This part closes the motor end of a thin wing servo and carries its third mounting point. Depths run from the joint with the middle case; x runs from the body's centre along its length.

- Joint outline: 30 x 10 mm, corners R1.4. Four M1.6 screws at x ±13.6, y ±3.6 reach 3.7 mm deep.
- Motor: 10 mm diameter at x 6.9, rear face 10.8 deep, solder pins to 12.8. It gives off 1 W.
- Circuit board: 23.7 x 8.4 mm with round ends centred at x -8.4 and 6.9, lying 11.2 to 12.0 deep. It must be supported and its underside kept clear.
- The neighbour's pilot, 8.74 wide with round ends centred at x -8.4 and -4.5, enters 1 mm. A sensor within its outline hangs 3.2 deep.
- Cable grommet at the -x end: neck 4.2 wide, seated 4 deep; lip 3.6 wide, 1 thick and 1 high, starting 1 mm behind the end face.
- Mounting: 3 mm hole through y at x 0, 17.8 deep; seat 1 mm off the mid-plane; 30 N sideways.
- The wing pocket is 11 mm deep, and its skins must not be touched.
- 2,000 a year.

The walls are thin and must carry heat and hold small threads, so I mill the part from 6061-T6 bar.

The body is 14.4 mm high. The board room is 8.8 mm wide, which leaves 0.6 mm walls. Below the board it narrows to 7.8 mm, and that ledge supports the board's edges over a 1 mm floor.

The motor bore is 10.05 mm in a 10 mm case, so it would break out in feather edges. A 3 mm window in each broad face removes them.

Each screw stands at the centre of a corner radius, with 0.6 mm of metal round its outer side. The threads run 4.5 mm deep, so the screws never bottom.

A notch 4.2 mm wide takes the grommet's neck. Behind a 1 mm sill, a pocket 1 mm deep catches its lip, so a pull on the lead ends in the case.

The mounting lug is 2 mm thick on the mid-plane, 9.5 mm wide and 6 mm long.

The model, in CadQuery:

```python
"""Lower case. Heights count up from the underside of the body: the joint with the middle case is at z = 14.4, and the lug hangs below z = 0."""

import cadquery as cq

CASE_L, CASE_W, CASE_R = 30, 10, 1.4
LOWER_H = 14.4
EDGE = 0.2  # broken edges
LEAD_IN = 0.3
LEAD_IN_SHIFT = 0.5  # a lead-in cut this far off centre runs out before the thin broad walls
EAR_T = 2
EAR_R = 1.5
MOUNT_D = 3
LUG_W, LUG_H = 9.5, 6
LUG_HOLE_DROP = 3.4
SCREW_X, SCREW_Y = 13.6, 3.6
SCREW_PLACES = [(sx * SCREW_X, sy * SCREW_Y) for sx in (-1, 1) for sy in (-1, 1)]
SCREW_D = 1.6
SCREW_PITCH = 0.35
THREAD_DEPTH, TAP_DRILL_DEPTH = 4.5, 5.5
WINDOW_W, WINDOW_Z = 3, 3.4  # a window in each broad face
STAGES = [(7, 21, 0.8, 0.6), (8, 27, 0.8, 0.6), (9, 26, 0.85, 0.7), (9, 26, 0.85, 1.4), (10, 29, 0.85, 2.6)]
PINION_TEETH, WHEEL_TEETH, ADDENDUM, FACE = zip(*STAGES)
MODULE = 0.3  # the finest hob, for all stages
CENTRES = [MODULE * (pinion + wheel) / 2 for pinion, wheel in zip(PINION_TEETH, WHEEL_TEETH)]
OUTPUT_X = -8.4
PIN_B_X = OUTPUT_X + CENTRES[4]
PIN_A_X = PIN_B_X + CENTRES[3]
MOTOR_X = PIN_A_X + CENTRES[0]
MOTOR_BORE = 10.05
BOARD_ROOM_W, LEDGE, FLOOR_T = 8.8, 0.5, 1
BOARD_Z = 2.4
NOTCH_W, NOTCH_Z, SILL_T = 4.2, 10.4, 1
LIP_H = 1
ON_BASE = (True, True, False)


def level(z):
    return cq.Workplane("XY", origin=(0, 0, z))


def obround(x0, x1, width, z):
    """A slot-shaped room from its floor at z up through the joint."""
    return level(z).center((x0 + x1) / 2, 0).slot2D(x1 - x0 + width, width).extrude(LOWER_H)


def end_lead_in(x, side, diameter, z, way):
    """A lead-in for one side, along x, of a bore whose mouth is at z and which runs up (way 1) or down (-1)."""
    radius = diameter / 2 - LEAD_IN_SHIFT
    cone = cq.Solid.makeCone(
        radius + LEAD_IN,
        radius,
        LEAD_IN,
        pnt=cq.Vector(x + side * LEAD_IN_SHIFT, 0, z),
        dir=cq.Vector(0, 0, way),
    )
    return cq.Workplane(obj=cone)


def lip_pocket():
    """Behind the sill of the cable notch: the room for the grommet's lower lip."""
    return (
        level(NOTCH_Z)
        .center(-CASE_L / 2 + SILL_T + NOTCH_W / 2, 0)
        .rect(NOTCH_W, NOTCH_W)
        .extrude(-LIP_H)
        .edges("|Z")
        .fillet(1)
    )


case = (
    cq.Workplane("XY")
    .box(CASE_L, CASE_W, LOWER_H, centered=ON_BASE)
    .edges("|Z")
    .fillet(CASE_R)
    .faces("<Z")
    .edges()
    .chamfer(EDGE)
)

# third mounting lug
lug_profile = (
    cq.Sketch()
    .rect(LUG_W, 2 * LUG_H)
    .vertices()
    .fillet(EAR_R)
    .reset()
    .push([(0, -LUG_HOLE_DROP)])
    .circle(MOUNT_D / 2, mode="s")
    .reset()
)
case = case.union(cq.Workplane("XZ").placeSketch(lug_profile).extrude(EAR_T / 2, both=True))

# board room with its ledge
case = case.cut(obround(OUTPUT_X, MOTOR_X, BOARD_ROOM_W, BOARD_Z))
case = case.cut(obround(OUTPUT_X, MOTOR_X, BOARD_ROOM_W - 2 * LEDGE, FLOOR_T))

# motor bore and its two windows
case = case.cut(level(WINDOW_Z).center(MOTOR_X, 0).circle(MOTOR_BORE / 2).extrude(LOWER_H - WINDOW_Z))
case = case.cut(end_lead_in(MOTOR_X, 1, MOTOR_BORE, LOWER_H, -1))
case = case.cut(level(WINDOW_Z).center(MOTOR_X, 0).box(WINDOW_W, CASE_W, LOWER_H, centered=ON_BASE))

# cable notch
case = case.cut(level(NOTCH_Z).center(-CASE_L / 2, 0).box(2 * NOTCH_W, NOTCH_W, LOWER_H, centered=ON_BASE))
case = case.cut(lip_pocket())

for diameter, depth in ((SCREW_D, THREAD_DEPTH), (SCREW_D - SCREW_PITCH, TAP_DRILL_DEPTH)):
    case = case.cut(level(LOWER_H).pushPoints(SCREW_PLACES).circle(diameter / 2).extrude(-depth))

result = case
```
